Where a robot's link is screwed to a joint, a ring of screw heads has to disappear, and the turning gap beside it has to stay shut against dust.

Sizes in mm from the front edge of the seat on the link's neck:
- The neck offers a seat of Ø111 from 0 back to 10.5. There a shoulder of Ø114 begins; the cover should lie flush with it. In front of the seat the neck goes on for 4 at Ø109.2, through the plastic ring and into the housing.
- Twelve M4 countersunk heads lie just under the seat's surface.
- In front, a loose plastic ring 0.8 thick, Ø109.7 inside and Ø116 outside, runs against a housing face at 1.2. The cover must keep it pressed there lightly.
- The cover turns with the neck, at up to 30 rpm against the housing.
- It goes on after the screws, and must come off for service without tools that scratch paint.
- Damp cloths, workshop dust, indoor light.
- 900 a year.

A closed elastic ring does all three jobs with no fastener. It is compression moulded in EPDM, which stands light and damp, and the simple shape keeps the mould cheap.

The outside is moulded at Ø113.2, which is 0.8 less than the shoulder. The bore is Ø110.2, so the ring sits on its Ø111 seat with 0.7 % of stretch. That is little, but the shoulder and the plastic ring keep it from walking off. To wait beside the seat while the screws go in, it has to stretch over Ø114 or a little more, at least 3.4 %, which fingers can manage.

Rubber keeps its volume, so on the seat, and squeezed from 11.2 to 10.9 wide, the outside grows to √(111² + (113.2² − 110.2²) × 11.2 / 10.9) = Ø114.06, flush with the shoulder to 0.03 mm. Moulded at the shoulder's own Ø114, it would grow to Ø114.9 and stand 0.4 mm proud all round.

Width gives the pressure. Between the shoulder and the plastic ring there are 10.5 + 1.2 − 0.8 = 10.9 mm. The band is 11.2 wide, so it is squeezed by 0.3 mm and pushes the ring onto the housing. The rubber itself never rubs on the turning face.

The part in CadQuery (millimetres):

```python
"""Large gap band."""

import cadquery as cq

STRETCH = 0.007

FRONT = 1.2  # housing and jaws end so far short of the output face
WEAR_RING = 0.8
BAND_SET = 0.3  # a gap band is so much wider than the room between the neck's shoulder and the wear ring, and presses that ring on the housing's face
BAND_GROWTH = 0.4  # on the radius: a large gap band is moulded so much smaller than the shoulder, and grows flush with it when stretched and squeezed
band_r, band_w, seat_r = 57, 10.5, 55.5


def gap_band(seat_r, outer_r, low, high):
    """Rubber, stretched over the screws of a neck."""
    return (
        cq.Workplane("XY", origin=(0, 0, low))
        .circle(outer_r)
        .circle(seat_r * (1 - STRETCH))
        .extrude(high - low)
    )


result = gap_band(seat_r, band_r - BAND_GROWTH, -band_w, FRONT - WEAR_RING + BAND_SET)
```
